Where a thin fibre lead leaves its plug, a sideways tug could kink it. A flexible boot must guide it out. Distances are from the plug's nose, running back.

- It mounts on a rigid tail from 20.2 to 24.5 mm, 3.2 mm across. The tail has a bead 3.8 mm across at 22.5 to 22.9 mm, sloping back to 3.2 mm at 24.1.
- A finger sleeve slides over its front part. The sleeve's bore is at least 5.59 mm square there and ends at 24 mm.
- The lead is 0.9 mm across. It moves back up to 1 mm through the boot whenever the plug is mated, and must not be held.
- A marker on the lead starts at 33.5 mm.
- The boot is pushed on by hand and stays on in handling, from -40 to +85 °C.

We need 1,650,000 a year.

The boot has to stretch over a bead, flex with the lead and survive 85 °C, so it is TPE in a polyester grade. It is injection-moulded on a core pin and stripped off it, which lets the groove for the bead be moulded without moving parts. Stripping stretches the 3.2 mm mouth by 19%.

The socket copies the tail and its bead. Outside, the front part is 5.3 mm across at its wide end and drafts to 5.2, so it clears the sliding sleeve by 0.1 mm or more a side.

Behind the tail the outside drops to a 3.2 mm neck at 27 mm and tapers to 2.4 mm at the end, 33 mm. The boot thus grows softer along the lead and spreads its bend.

The bore narrows from 1.6 to 1.0 mm. Even at its tightest the 0.9 mm lead slides freely as the plug is mated. The outer end edge is rounded to 0.3 mm.

The part in FreeCAD (millimetres):

```python
"""Plug boot."""

import math
import FreeCAD as App
import Part
from FreeCAD import Vector

DRAFT = 0.5
LAND = 0.4
BOOT_Z, SPIGOT_D, SPIGOT_END, BEAD_D, BEAD_Z = 20.2, 3.2, 24.5, 3.8, 22.5
BOOT_D, SHOULDER_Z, NECK_D, NECK_Z, TAIL_D, TAIL_R, BOOT_END = 5.2, 25.5, 3.2, 27, 2.4, 0.3, 33
THROAT_D, THROAT_Z, TAIL_BORE = 1.6, 26, 1


def turned(*corners):
    """A round body about z from the (diameter, z) corners of its half section."""
    points = [Vector(d / 2, 0, z) for d, z in corners]
    section = Part.Face(Part.makePolygon(points + points[:1]))
    return section.revolve(Vector(0, 0, 0), Vector(0, 0, 1), 360)


def widened(size, length):
    """A size after that length of draft on both sides."""
    return size + 2 * length * math.tan(math.radians(DRAFT))


def spigot():
    """The rear body's tail, whose bead holds the boot."""
    return (SPIGOT_D, BOOT_Z), (SPIGOT_D, BEAD_Z), (BEAD_D, BEAD_Z), (BEAD_D, BEAD_Z + LAND), (SPIGOT_D, SPIGOT_END - LAND), (SPIGOT_D, SPIGOT_END)


boot = turned(*spigot(), (THROAT_D, THROAT_Z), (TAIL_BORE, BOOT_END), (TAIL_D, BOOT_END), (NECK_D, NECK_Z),
              (BOOT_D, SHOULDER_Z), (widened(BOOT_D, SHOULDER_Z - BOOT_Z), BOOT_Z))

end_edges = [e for e in boot.Edges if e.CenterOfMass.z > BOOT_END - 0.01]
tail_rim = max(end_edges, key=lambda e: e.Length)

result = boot.makeFillet(TAIL_R, [tail_rim])
Part.show(result)
```
